An electric gripper must come off a robot without disturbing its position. This plate stays on the robot and receives the gripper. z = 0 is the robot's tool face, z positive into the robot.

- Robot: ISO 9409-1-50-4-M6. Four M6 threads, 11 deep, on Ø50 at 45°; recess Ø31.5 H7, 6 deep; hole for a 6 mm pin at (25, 0), 6 deep; face Ø63.
- Gripper mount, on the other side: a Ø19.96 pilot, 2 high, on the axis; four M4 screws at (±6.5, ±24.5), coming from the gripper's side; a 3 mm pin at (−27, 0), standing 4.5 out of the mount; pockets Ø10.5 × 6.5 opposite the M6 threads.
- Load: 30 N m about the axis or across it, if the fingers are caught.
- At most 12 mm between robot and mount.
- Workshop air, coolant splashes; 1,500 a year.

Two round fits, one on each side, must share an axis: a job for the lathe. 6061 is light, and weight here comes off the payload.

The plate is Ø63 like the robot's face and 7 mm thick. A Ø31.46 spigot, 3 high, enters the robot's recess; a Ø20 bore takes the mount's pilot.

Four M6 screws hold it to the robot. Their heads stand out below and disappear into the mount's pockets, so the plate need not be thick enough to sink them.

The M4 threads run right through. The worst case is 30 N m across the narrow spacing: 30 / (4 × 0.0065) = 1.2 kN a screw, well under a preload of about 6 kN.

Reamed holes for the 6 mm and 3 mm pins set the angle, so the gripper returns to the same direction each time.

The model, in CadQuery:

```python
"""Adapter plate."""

import cadquery as cq

CLEAR = {2: 2.4, 2.5: 2.9, 3: 3.4, 4: 4.5, 5: 5.5, 6: 6.6}
SLIP = 0.04
CLOSE = 0.02
REGISTER_D = 63
TOOL_CIRCLE = 50
RECESS_D = 31.5
TOOL_DOWEL = 6
ADAPTER_T = 7
MOUNT_PILOT = 20
MOUNT_BOLTS = (6.5, 24.5)
MOUNT_DOWEL, MOUNT_PIN = (3, 20), [(-27, 0)]  # one dowel through the mount clocks adapter and body

# Flange, spigot and pilot bore
adapter = (
    cq.Workplane("XY")
    .circle(REGISTER_D / 2)
    .extrude(-ADAPTER_T)
    .edges("%CIRCLE")
    .chamfer(0.6)
    .copyWorkplane(cq.Workplane("XY"))
    .circle((RECESS_D - SLIP) / 2)
    .extrude(3)
    .faces(">Z")
    .edges()
    .chamfer(0.5)
    .copyWorkplane(cq.Workplane("XY", origin=(0, 0, 3)))
    .hole(MOUNT_PILOT)
    .edges("%CIRCLE")
    .edges(cq.selectors.RadiusNthSelector(0))
    .chamfer(0.5)
)

# Tool bolts and dowel, then mount bolts and dowel
adapter = (
    adapter.copyWorkplane(cq.Workplane("XY"))
    .polarArray(TOOL_CIRCLE / 2, 45, 360, 4)
    .hole(CLEAR[6])
    .copyWorkplane(cq.Workplane("XY"))
    .pushPoints([(TOOL_CIRCLE / 2, 0)])
    .hole(TOOL_DOWEL)
    .copyWorkplane(cq.Workplane("XY"))
    .rarray(2 * MOUNT_BOLTS[0], 2 * MOUNT_BOLTS[1], 2, 2)
    .hole(4)
    .copyWorkplane(cq.Workplane("XY"))
    .pushPoints(MOUNT_PIN)
    .hole(MOUNT_DOWEL[0] + CLOSE)
)

result = adapter
```
